In the gear train of a small amphibious robot, this pinion carries a pressed-on plastic wheel and passes its torque to an idler. It runs free on a fixed 2 mm m6 pin between two housing faces 7.4 mm apart, at up to 7,200 rpm in water, silt or air, and takes 37 N mm when a blade is caught. Heights count from the lower face: the idler, 45 teeth of module 0.5 and 20°, has its teeth from 0.6 to 3.6 mm, with its axis 14.40 mm away, and turns 3.75 times slower; the wheel, 2.9 mm tall with a 4.5 mm bore, must start at 4.1 mm. Forty are made each year.

Twelve teeth give the 3.75 ratio. At a pitch radius of 3 mm a caught blade puts 37 / 3 = 12 N on a tooth. That, and the press seat for the wheel, call for brass, turned and hobbed. A profile shift of +0.3 strengthens the small teeth and suits the 14.40 mm centres.

The piece is 7 mm long, which leaves 0.2 mm at each housing face. Teeth fill the lower 3.9 mm and cover the idler's whole face. Above them a knurled 4.55 mm seat takes the wheel. It is slimmer than the 5.05 mm tooth root, so the hob runs out over it, and the ends of the teeth form the shoulder that sets the wheel's height. The seat stands 0.2 mm above the wheel, so that brass and not the wheel meets the housing.

The bore is reamed to 2.03 mm and packed with waterproof grease, since no water reaches it on land. Chamfers at both ends ease the pin in.

CAD program (build123d, mm):

```python
"""Compound pinion. z = 0 is its lower end, 0.2 mm above the housing's lower face."""

import math
from build123d import *

BEAM_BOTTOM = -3.5
BEAM_TOP = 6.5
BEAM_WALL = 1.3
LEAD_IN = 0.3
MODULE = 0.5
PRESSURE_ANGLE = 20
SHIFT = 0.3
PINION_TEETH = 12
END_PLAY = 0.2
GEAR_H = BEAM_TOP - BEAM_BOTTOM - 2 * (BEAM_WALL + END_PLAY)
PINION_H = 3.9
GEAR_BORE = 2.03
SPIGOT_BORE, SPIGOT_PRESS = 4.5, 0.05
ON_BASE = (Align.CENTER, Align.CENTER, Align.MIN)
HANGING = (Align.CENTER, Align.CENTER, Align.MAX)


def polar(r, degrees):
    return r * math.cos(math.radians(degrees)), r * math.sin(math.radians(degrees))


def lead_in(bore, *mouths, size=LEAD_IN):
    """Chamfers the mouths of bores in the piece that is being built; each mouth's z points out of the piece."""
    with Locations(*mouths):
        Cone(bore / 2 - size, bore / 2 + size, 2 * size, align=HANGING, mode=Mode.SUBTRACT)


def top_and_bottom(height):
    """The mouths of a bore along z."""
    return [Pos(0, 0, height), Rot(180, 0, 0)]


def tip_diameter(count, shift=0):
    return MODULE * (count + 2 + 2 * shift)


def teeth(count, shift=0, backlash=0):
    """An involute gear's outline, with a tooth on +x."""
    alpha, pitch = math.radians(PRESSURE_ANGLE), MODULE * count / 2
    base, tip = pitch * math.cos(alpha), tip_diameter(count, shift) / 2
    root = tip - 2.25 * MODULE
    start = max(base, root)

    def half(r):
        a = math.acos(base / r)
        thick = MODULE * (math.pi / 2 + 2 * shift * math.tan(alpha)) - backlash
        return math.degrees(thick / (2 * pitch) + math.tan(alpha) - alpha - math.tan(a) + a)

    with BuildSketch() as outline:
        with BuildLine():
            for k in range(count):
                at = 360 * k / count
                for flank in (-1, 1):
                    ThreePointArc(*[polar(r, at + flank * half(r)) for r in (start, (start + tip) / 2, tip)])
                    if root < start:
                        Line(polar(root, at + flank * half(start)), polar(start, at + flank * half(start)))
                ThreePointArc(*[polar(tip, at + f * half(tip)) for f in (-1, 0, 1)])
                ThreePointArc(polar(root, at + half(start)), polar(root, at + 180 / count), polar(root, at + 360 / count - half(start)))
        make_face()
    return outline.sketch


with BuildPart() as pinion:
    with Locations((0, 0, PINION_H)):
        Cylinder((SPIGOT_BORE + SPIGOT_PRESS) / 2, GEAR_H - PINION_H, align=ON_BASE)  # the wheel's seat, knurled
    chamfer(pinion.edges().group_by(Axis.Z)[-1], 0.3)
    extrude(teeth(PINION_TEETH, SHIFT), PINION_H, dir=(0, 0, 1))
    Hole(GEAR_BORE / 2)
    lead_in(GEAR_BORE, *top_and_bottom(GEAR_H))

result = pinion.part
```
